- Presses a microswitch as a valve nears one end of its 90° travel. The contact should change 3 to 6° before that end and stay changed up to 5° past it.
- It must be adjustable by finger, without tools, in 5° steps.
- It sits on a collar fixed to an 11.95 mm shaft. Datum: the collar's upper face. The collar reaches from there to -2.5 mm and has 72 pointed splines, 21.5 mm across the roots and 22.5 mm across the tips.
- A spring, 15 mm outside, presses on it from above with 0.8 N/mm x 7.8 mm = 6 N.
- The switch's roller is 4 mm in diameter and spans 1.4 to 5.5 mm. Released, it stands 14 mm from the axis; it changes over partway through a 1.5 mm stroke and has 0.4 mm to spare.
- Room: 19 mm round the axis.
- Dry, inside a sealed box.
- 6,000 a year, two in each product.

Setting by finger means that the cam must leave its splines and drop back without tools. A skirt 2.3 mm deep surrounds the collar, with 72 matching splines and 0.1 mm of play. Pushed up against the spring by that depth, the cam turns freely; each spline is 360 / 72 = 5°.

- **Web:** 2 mm thick over the collar, with a 12.2 mm bore that turns on the shaft. The spring bears on it.
- **Track:** 14 mm radius, rising to 15.5 mm. This gives the roller its 1.5 mm and leaves the 0.4 mm unused.
- **Crest:** 20° long. With the end of travel set at its edge, the switch stays pressed through the 5° beyond.
- **Ramps:** 8.5° each, so that the contact changes a few degrees before the end; the exact angle is to be tested.
- **Band:** 3 mm wide, from 2 to 5 mm, inside the roller's width.

Acetal slides well against the roller and shaft without grease, and moulding gives the fine splines at no extra work.

CAD program (CadQuery, mm):

```python
"""Switch cam. To set it, a finger pushes it off its collar against the spring, turns it and lets it drop back."""

import math
import cadquery as cq

SHAFT_D = 12
TRIP_R = 14
TRIP_LIFT = 1.5
TRIP_DWELL = 10
TRIP_RAMP = 8.5
SPLINES = 72
SPLINE_R = 10.75
SPLINE_H = 0.5
COLLAR_T = 2.5


def polar(radius, angle):
    return radius * math.cos(math.radians(angle)), radius * math.sin(math.radians(angle))


TRIP_WEB = 2
TRIP_BAND = 3
TRIP_SKIRT = COLLAR_T - 0.2


def splines(play=0):
    return [polar(SPLINE_R + play + k % 2 * SPLINE_H, 180 * k / SPLINES) for k in range(2 * SPLINES)]


crest, foot = TRIP_R + TRIP_LIFT, TRIP_DWELL + TRIP_RAMP
band = (
    cq.Workplane("XY")
    .workplane(offset=TRIP_WEB)
    .moveTo(*polar(crest, -TRIP_DWELL))
    .threePointArc((crest, 0), polar(crest, TRIP_DWELL))
    .lineTo(*polar(TRIP_R, foot))
    .threePointArc((-TRIP_R, 0), polar(TRIP_R, -foot))
    .close()
    .moveTo(0, 0)
    .circle(TRIP_R - 2.5)
    .extrude(TRIP_BAND)
)
body = (
    cq.Workplane("XZ")
    .polyline([
        (SHAFT_D / 2 + 0.1, -TRIP_SKIRT),
        (TRIP_R - 0.6, -TRIP_SKIRT),
        (TRIP_R - 0.5, TRIP_WEB),
        (SHAFT_D / 2 + 0.1, TRIP_WEB),
    ])
    .close()
    .revolve(360, (0, 0, 0), (0, 1, 0))
)
socket = cq.Workplane("XY").polyline(splines(0.1)).close().extrude(-TRIP_SKIRT)
cam = band.union(body).cut(socket)

result = cam
```
